- Drives one sheeting roller of a rice machine; it comes off by hand for washing.
- Mates with a 44-tooth spur gear of module 1.5, 20° pressure angle and 8 mm face, at 50.25 mm between axes.
- Sits on a 10 mm square at the end of a 12 mm shaft. The square is 8.2 mm long, and a thumb screw with a 16 mm head closes its end.
- An arm lies 0.2 mm inboard of the gear's plane.
- Torque up to 5.6 N m at 42 rpm, all of it on one gear if one roller jams.
- Runs without grease among rice and starch; washed daily at up to 60 °C.
- Two per machine: 1,600 a year.

Centre distance and module settle the count: 2 x 50.25 / 1.5 = 67 teeth, less 44, leaves 23. At 20° that needs no profile shift to avoid undercut.

The pitch diameter is 34.5 mm, so 5.6 N m makes 325 N at the teeth. Over an 8 mm face, with a form factor near 0.33, the root sees about 80 MPa. Strength is ample; wear decides the material, because the teeth run dry. Stainless 420 hardened to 48 HRC resists both wear and washing.

The bore is a 10.1 mm square with 0.5 mm corners: 0.1 mm of play lets wet fingers pull the gear off, and no key can be lost. Being 8 mm wide on an 8.2 mm seat, it is held by the thumb screw but not clamped.

The blank is turned and parted off, then broached, hobbed and hardened. It has no hub, so either face can go inward.

The model, in CadQuery:

```python
"""Keyed gear 23."""

from math import acos, cos, degrees, radians, sin, tan
import cadquery as cq

MODULE = 1.5
BACKLASH = 0.2
SQUARE, SQUARE_PLAY, SQUARE_R = 10, 0.1, 0.5  # what comes off for washing is driven by a square
WET_FACE = 8


def toward(at, length, angle):
    return at[0] + length * cos(radians(angle)), at[1] + length * sin(radians(angle))


LOWER_TEETH = 23


def teeth_of(count, module=MODULE, backlash=BACKLASH):
    """An involute gear's outline at 20 degrees, a tooth on +x."""
    pitch = module * count / 2
    base, root, tip = pitch * cos(radians(20)), pitch - 1.25 * module, pitch + module

    def half(r):
        pressure = acos(min(base / r, 1))
        return 90 / count + degrees(tan(radians(20)) - radians(20) - tan(pressure) + pressure - backlash / 2 / pitch)

    def on(r, side, step):
        return toward((0, 0), r, 360 * step / count + side * half(r))

    start = max(base, root)
    middle = start + (tip - start) * 0.45
    outline = cq.Workplane("XY").moveTo(*on(root, -1, 0))
    for k in range(count):
        if k > 0:
            outline = outline.lineTo(*on(root, -1, k))
        if root < start:
            outline = outline.lineTo(*on(start, -1, k))
        outline = (
            outline.threePointArc(on(middle, -1, k), on(tip, -1, k))
            .threePointArc(on(tip, 0, k), on(tip, 1, k))
            .threePointArc(on(middle, 1, k), on(start, 1, k))
        )
        if root < start:
            outline = outline.lineTo(*on(root, 1, k))
    return outline.close()


count = LOWER_TEETH

square = (
    cq.Workplane("XY")
    .rect(SQUARE + SQUARE_PLAY, SQUARE + SQUARE_PLAY)
    .extrude(WET_FACE)
    .edges("|Z")
    .fillet(SQUARE_R)
)

gear = teeth_of(count).extrude(WET_FACE).cut(square)

result = gear
```
